We want the open-topped case of a slide-in battery, 100,000 a year. Its lid is cemented on afterwards. Datum: front end y = 0, underside z = 0, centre x = 0.

- Tunnel: 36.4 wide, 23.3 high; its mouth is at y = 80.5 and the pack's end stop at y = 0. The pack is pulled out by hand.
- Catch: a rim across the mouth, y = 79.5 to 80.5, its top at z = -0.2. One finger should free the pack with 3 to 6 N. Below the case, behind the mouth, there is free space.
- Cells: two stacked, 32 x 60 x 18.4 together, y = 14 to 74, on 1.5 mm tape.
- Charging board: 31 x 10.4 x 1, y = 1.05 to 11.45, underside z = 15.1. Its sockets open forward at x = 5 (12 wide) and x = -9 (7.5 wide), from z = 16.1. Plug forces must not reach the cells.
- Lid: seats at z = 22.1. A rib under it, at x = 0 and y = 82.2 to 84.6, ends at z = 2.9 and stops a rising latch short of the cells.

The latch has to flex and the lid has to be cemented; ABS does both, and moulding gives box and latch in one piece, with 0.9 mm walls.

The case is 36 mm wide and 86.5 mm long, so 6 mm stands out of the mouth, with three ribs each side for the fingers. The latch is a tongue of the floor, 14 mm wide, 19.2 mm long and 1.4 mm thick. Its barb reaches 0.8 mm below the rim's top and stops 0.35 mm short of it, and its ramp clicks in by itself. Lifting the barb 0.8 mm from the pad, 17.5 mm from the root, takes about 4 N and bends the root to 4 x 17.5 x 6 / (14 x 1.4²) = 15 MPa.

Behind the charging board stands a bulkhead in two parts, 0.9 mm thick, with a gap for the wires. It takes the plugs' push instead of the cells. Short ribs carry the board at z = 15.1 and brace the bulkhead. Two notches in the front wall, open to the rim, let the sockets drop in.

CAD program (FreeCAD, mm):

```python
"""Battery case, drawn in its place in the product: its front end is at y = 8 and its underside at z = 11.5."""

import math
import FreeCAD as App
import Part
from FreeCAD import Vector

WALL = 1.0
THIN = 0.9
DRAFT = 1.0
RIB_DRAFT = 0.7
GUIDE_DRAFT = 0.5
SHUT_OFF = 3
WALL_FILLET, RIB_FILLET = 0.5, 0.3  # inside corners between walls, and at the roots of ribs
HULL_REAR = 88.5
PACK_HALF, PACK_Y, PACK_Z, PACK_WALL = 18, (8, 94.5), (11.5, 34.5), THIN
GRIP_RIBS = (89.5, 91.3, 93.1)
GRIP_HIGH = 0.7
BULKHEAD_Y = 20
BULKHEAD_GAP = 8.5
LATCH_HALF = 7
LATCH_T = 1.4
LATCH_ROOT = 73
LATCH_TIP = 92.2
LATCH_PAD_Z = 7.6
BARB = 1.0
BARB_PLAY = 0.35
PLUG_X = 5
PLUG_Z = 30.6
USB_X = -9


def outline(rect, z=0.0, grow=0.0):
    """A closed rectangle (x0, x1, y0, y1, corner radius) at height z, moved outward by grow."""
    x0, x1, y0, y1, r = rect
    x0, x1, y0, y1 = x0 - grow, x1 + grow, y0 - grow, y1 + grow
    if not r:
        return Part.makePolygon([Vector(x0, y0, z), Vector(x1, y0, z), Vector(x1, y1, z), Vector(x0, y1, z), Vector(x0, y0, z)])
    r += grow
    d = r * (1 - math.sqrt(0.5))
    corners = [
        ((x0, y0 + r), (x0 + d, y0 + d), (x0 + r, y0)),
        ((x1 - r, y0), (x1 - d, y0 + d), (x1, y0 + r)),
        ((x1, y1 - r), (x1 - d, y1 - d), (x1 - r, y1)),
        ((x0 + r, y1), (x0 + d, y1 - d), (x0, y1 - r)),
    ]
    corners = [[Vector(x, y, z) for x, y in corner] for corner in corners]
    edges = []
    for k, (start, middle, end) in enumerate(corners):
        edges.append(Part.Arc(start, middle, end).toShape())
        edges.append(Part.LineSegment(end, corners[(k + 1) % 4][0]).toShape())
    return Part.Wire(edges)


def slab(rect, z0, z1, draft=DRAFT, grow=0.0):
    """An outline raised from z0 to z1; it narrows toward z1 by the draft."""
    less = abs(z1 - z0) * math.tan(math.radians(draft))
    return Part.makeLoft([outline(rect, z0, grow), outline(rect, z1, grow - less)], True, True)


def block(x0, x1, y0, y1, z0, z1):
    return Part.makeBox(x1 - x0, y1 - y0, z1 - z0, Vector(x0, y0, z0))


def across(profile, half):
    """A side profile of corners (y, z), carried across the case."""
    points = [Vector(-half, y, z) for y, z in profile]
    return Part.Face(Part.makePolygon(points + points[:1])).extrude(Vector(2 * half, 0, 0))


def pair(solid):
    return [solid, solid.mirror(Vector(0, 0, 0), Vector(1, 0, 0))]


def rib(x, y0, y1, z0, z1, thick=THIN):
    """A straight rib along y; it is thick at its free edge z0 and stands on a wall at z1."""
    return slab((x - thick / 2, x + thick / 2, y0, y1, 0), z0, z1, -RIB_DRAFT)


def inside_corners(solid):
    """The edges along which two faces meet in a sharp inside corner."""
    found = []
    for edge in solid.Edges:
        faces = solid.ancestorsOfType(edge, Part.Face)
        if len(faces) != 2:
            continue
        point = edge.valueAt((edge.FirstParameter + edge.LastParameter) / 2)
        a, b = [f.normalAt(*f.Surface.parameter(point)) for f in faces]
        # a step out of one face and into the other stays in the material only at an inside corner
        if a.cross(b).Length > 0.3 and solid.isInside(point + (a - b) * 0.01, 1e-6, False):
            found.append(edge)
    return found


PACK_PLAN = (-PACK_HALF, PACK_HALF, PACK_Y[0], PACK_Y[1], 2)
LID_Z = PACK_Z[1] - PACK_WALL


def pack_room(wall=PACK_WALL):
    return slab(PACK_PLAN, LID_Z + 0.2, PACK_Z[0] + wall, RIB_DRAFT, -wall)


def pack_notches():
    return [slab((x - half, x + half, PACK_Y[0] - 2, PACK_Y[0] + 2, 0), PLUG_Z - 3.1, LID_Z + 1, -SHUT_OFF) for x, half in ((PLUG_X, 6.2), (USB_X, 4))]


z, floor, face = PACK_Z[0], PACK_Z[0] + PACK_WALL, HULL_REAR - WALL - BARB_PLAY
pad = (1 - LATCH_HALF, LATCH_HALF - 1, HULL_REAR + 0.3, LATCH_TIP - 0.05, 1.2)

case = slab(PACK_PLAN, LID_Z, z, RIB_DRAFT).cut(pack_room())
case = case.makeFillet(WALL_FILLET, inside_corners(case))

# the bulkhead parts the cells from the charging board and takes the push of its plugs; the ribs bear the board and brace the bulkhead
case = case.multiFuse(pair(slab((BULKHEAD_GAP, PACK_HALF - 0.7, BULKHEAD_Y - 0.45, BULKHEAD_Y + 0.45, 0), LID_Z - 1.3, floor - 0.4, -GUIDE_DRAFT)))
case = case.multiFuse([r for y0, y1 in ((PACK_Y[0] + 0.7, PACK_Y[0] + 3), (BULKHEAD_Y - 4, BULKHEAD_Y)) for r in pair(rib(12, y0, y1, PLUG_Z - 4, floor - 0.4))])
case = case.makeFillet(RIB_FILLET, inside_corners(case))

grips = [slab((PACK_HALF - 1, PACK_HALF + GRIP_HIGH, y - 0.55, y + 0.55, 0.4), LID_Z, z + 4, GUIDE_DRAFT).cut(pack_room(PACK_WALL / 2)) for y in GRIP_RIBS]
case = case.multiFuse([grip for one in grips for grip in pair(one)])
for notch in pack_notches():
    case = case.cut(notch)

# the latch: a thickened tongue of the floor, its barb, and a hollow finger pad behind the tunnel's mouth; 4 N frees it
case = case.fuse(block(-LATCH_HALF, LATCH_HALF, LATCH_ROOT - 6, LATCH_TIP, floor - 0.1, z + LATCH_T))
slot = block(-LATCH_HALF - 1, LATCH_HALF + 1, LATCH_ROOT, LATCH_TIP + 1, z - 1, floor + 1)
slot = slot.cut(block(-LATCH_HALF, LATCH_HALF, LATCH_ROOT - 1, LATCH_TIP, z - 2, floor + 2))
case = case.cut(slot)
case = case.fuse(across([(face - 3.4, z + 0.2), (face - 0.5, z - BARB), (face, z - BARB), (face, z + 0.2)], LATCH_HALF - 1))
case = case.fuse(slab(pad, z + 0.2, LATCH_PAD_Z))
case = case.cut(slab(pad, z + LATCH_T + 0.1, LATCH_PAD_Z + WALL, grow=-PACK_WALL))

result = case.removeSplitter()
Part.show(result)
```
